If a robot's control fails, its turning frame must be stopped before the cables tear. This part hangs from the frame and strikes a fixed lug.

- Frame: a hole 40 mm across and 80 mm deep, open downward, with an M12 thread in its floor.
- The lug's top is 64 mm below the mouth of the hole, and its flank runs down to 126 mm.
- The base's closed top lies under the part all the way round. The most room is with the arm facing forward: 146 mm below the mouth.
- The drive can push with 7,850 N m at a radius of 274 mm. The part must stand that.
- In a harder crash it must give way before the castings do, and be replaced from below with common tools.
- Nothing may hang more than 125 mm below the hole's mouth.
- Production: 800 a year, plus spares.

It has to be strong up to a point and then bend rather than break. Soft S355 does this, so the pin is turned and left unhardened.

It is 39.8 mm across and 140 long: 56 in the frame and 84 below, which overlaps the lug by 20 mm. The push is 7,850 / 0.274 = 28.6 kN. As the pin flexes, its tip leans away and the force gathers at the lug's top, 64 mm below the frame: 1,830 N m on 6,110 mm³, or 300 MPa. If the force were spread over the whole overlap, the lever would be 74 mm and the skin would just yield, at 347 MPa. The full section would still hold, as it gives way at about 3,480 N m. The pin then presses on the hole's mouth with about 265 MPa, which the frame's ductile iron bears.

One M12x130 screw runs up through a 13.5 mm bore. Its head is sunk 26 mm into the lower end, out of the way of the lug.

The length is set by the way out. A pin that fills a hole 80 mm deep and hangs 120 mm below it must drop 80 mm, and the base is 26 mm below it, too near even for a hex key. It can't be replaced unless the frame is lifted off. This pin drops 56 mm and has 62 mm under it with the arm facing forward, so it comes out with 6 mm to spare. The loosened screw comes out inside it; with its head it is 142 mm long, 4 mm less than the room between the hole's mouth and the base.

The frame's designer is asked to make the hole 56 mm deep instead of 80, with the same M12 thread in its floor. Pin and hole must change together: in a hole 80 mm deep this pin would end 4 mm above the lug and stop nothing.

CAD program (CadQuery, mm):

```python
"""Axis 1 stop pin, drawn upside down: z = 0 is its upper end, on the floor of the frame's hole, and +z points down."""

import cadquery as cq

CLEAR = {3: 3.4, 4: 4.5, 5: 5.5, 6: 6.6, 8: 9, 10: 11, 12: 13.5, 16: 17.5, 24: 30}
SINK = {4: 8, 5: 10, 6: 12, 8: 15, 10: 18, 12: 20, 16: 28}

STOP_PIN_D = 40
STOP_PIN_LONG = 140  # 56 in the frame and 84 below; it must drop out of its hole in the 146 above the base
STOP_PIN_GRIP = STOP_PIN_LONG - 26

result = (
    cq.Workplane("XY")
    .circle((STOP_PIN_D - 0.2) / 2)
    .extrude(STOP_PIN_LONG)
    .faces(">Z")
    .workplane()
    .cboreHole(CLEAR[12], SINK[12], STOP_PIN_LONG - STOP_PIN_GRIP)
    .faces("<Z or >Z")
    .edges()
    .chamfer(1)
)
```
